This link carries the wrist of a welding robot and rolls about its own axis. Origin: rear joint face on the roll axis; x forward, angles from the left toward the top, mm.
- Rear neighbour: spigot 120 diameter, 5 long; six M6 threads on a 164 circle from 0°; a 6 mm dowel at radius 82, 90°
- Front neighbour, joint face at x 327: spigot 100 diameter, 5 long; eight M6 screws from the front on a 114 circle from 22.5°; a 6 mm dowel at radius 57, 90°
- Inside: a 15 mm bundle of cables that twists by 180° either way; nothing may chafe it
- Loads: 1,030 N m bending at the rear, 133 N m of torsion
- The rear screws must be reached from the front, outside the tube
- The elbow motor carries its weight
- Quantity: 600 a year

The two joints differ in size, so the part is a tube with a wide rear flange and a thickened front end. Turned from solid it would be mostly chips. I cast it in A356 round one sand core and turn only the two ends.

The tube is 134 outside with 6 mm walls. Bending gives 1,030,000 / 73,900 mm³ = 14 MPa, so the wall is set by casting and stiffness. The bore is 122, narrowing to 92 at the front, far clear of the cables.

The rear flange is 184 across. Its six screws are sunk in counterbores that open forward, with 29 mm of metal under the heads. Bending loads the worst one with 4 × 1,030 / (6 × 0.164) = 4.2 kN, about half of an M6's preload.

Each end has a 6 mm deep pilot bore, 1 deeper than the spigot, so the faces meet first. One dowel at each end fixes the roll angle between the rear neighbour and the wrist.

The part in FreeCAD (millimetres):

```python
"""Forearm tube. The origin lies on the roll axis, 293 behind the rear joint face: the brief's x is this x less 293."""

import math
import FreeCAD as App
import Part
from FreeCAD import Vector

STOCK = 2.5  # left on cast faces that are machined


def polar(r, angle):
    return r * math.cos(math.radians(angle)), r * math.sin(math.radians(angle))


def ring(pcd, count, first=0):
    return [polar(pcd / 2, first + 360 * k / count) for k in range(count)]


def rounded(points, radii):
    """A closed wire through the points, each corner with its radius."""
    bends = []
    for a, b, c, r in zip(points[-1:] + points[:-1], points, points[1:] + points[:1], radii):
        if r:
            u, v = (a - b).normalize(), (c - b).normalize()
            half = u.getAngle(v) / 2
            middle = (u + v).normalize()
            bends.append((b + u * (r / math.tan(half)), b + middle * (r / math.sin(half) - r), b + v * (r / math.tan(half))))
        else:
            bends.append((b, b, b))
    edges = []
    for bend, after, r in zip(bends, bends[1:] + bends[:1], radii):
        if r:
            edges.append(Part.Arc(*bend).toShape())
        if (after[0] - bend[2]).Length > 1e-6:
            edges.append(Part.LineSegment(bend[2], after[0]).toShape())
    return Part.Wire(edges)


def spun(profile, level=0, way=1, centre=(0, 0)):
    """A solid about an axis along x from corners (r, height) or (r, height, radius); heights run from the level, along +x or -x."""
    y, z = centre
    points = [Vector(level + way * p[1], y + p[0], z) for p in profile]
    face = Part.Face(rounded(points, [(*p, 0)[2] for p in profile]))
    solid = face.revolve(Vector(0, y, z), Vector(1, 0, 0), 360)
    if solid.Volume < 0:
        solid.reverse()
    return solid


def seat(floor, mouth, d, lead=0):
    """A round bore or spot face, from its floor up to its mouth; lead is the chamfer at the mouth of a fit."""
    r, high = d / 2, abs(mouth - floor)
    top = [(r, high - lead), (r + lead, high)] if lead else [(r, high)]
    return spun([(0, 0), (r, 0), *top, (0, high)], floor, 1 if mouth > floor else -1)


def screw_hole(level, place, d, depth, sunk):
    """A through hole; sunk: (diameter, height) of a counterbore above the level."""
    r, head = d / 2, sunk[0] / 2
    return spun([(0, sunk[1]), (head, sunk[1]), (head, 0), (r, 0), (r, -depth), (0, -depth)], level, 1, place)


def tapped_hole(level, place, d, pitch, depth):
    r, core, drilled = d / 2, (d - pitch) / 2, depth + 3 * pitch
    tip = drilled + core * math.tan(math.radians(31))
    return spun([(0, 1), (r, 1), (r, -depth), (core, -depth), (core, -drilled), (0, -tip)], level, 1, place)


def reamed_hole(level, place, d, depth, way):
    r, core, drilled = d / 2, (d - 0.2) / 2, depth + 0.6
    tip = drilled + core * math.tan(math.radians(31))
    return spun([(0, 1), (r, 1), (r, -drilled), (core, -drilled), (0, -tip)], level, way, place)


DOWEL_DEPTH = 9
TUBE_X = 293
FRONT_X = 620
TUBE_R, TUBE_WALL, TUBE_FLANGE_R, TUBE_PILOT, FRONT_PILOT = 67, 6, 92, 120, 100
TUBE_SCREWS = ring(164, 6)
TUBE_HEAD_X = 322
FRONT_SCREWS = ring(114, 8, 22.5)
TUBE_DOWEL, FRONT_DOWEL = (0, 82), (0, 57)
TUBE_OUTSIDE = [(TUBE_FLANGE_R, TUBE_X - STOCK), (TUBE_FLANGE_R - 1, 330, 8), (TUBE_R, 350, 22), (TUBE_R, FRONT_X + STOCK)]
TUBE_INSIDE = [(56, TUBE_X - STOCK), (56, 310, 10), (TUBE_R - TUBE_WALL, 330, 20), (TUBE_R - TUBE_WALL, 580, 15), (46, 598, 4), (46, FRONT_X + STOCK)]

casting = spun(TUBE_OUTSIDE + TUBE_INSIDE[::-1])

cuts = [
    seat(TUBE_X, TUBE_X - STOCK - 1, 190),  # rear face
    seat(TUBE_X + 6, TUBE_X, TUBE_PILOT, lead=0.5),  # rear pilot
    seat(FRONT_X, FRONT_X + STOCK + 1, 140),  # front face
    seat(FRONT_X - 6, FRONT_X, FRONT_PILOT, lead=0.5),  # front pilot
]
cuts += [screw_hole(TUBE_HEAD_X, p, 6.6, 30, sunk=(11, 24)) for p in TUBE_SCREWS]  # flange holes
cuts += [tapped_hole(FRONT_X, p, 6, 1, 14) for p in FRONT_SCREWS]  # front threads
cuts.append(reamed_hole(TUBE_X, TUBE_DOWEL, 6, DOWEL_DEPTH, -1))  # rear dowel
cuts.append(reamed_hole(FRONT_X, FRONT_DOWEL, 6, DOWEL_DEPTH, 1))  # front dowel

result = casting.cut(cuts).removeSplitter()
Part.show(result)
```
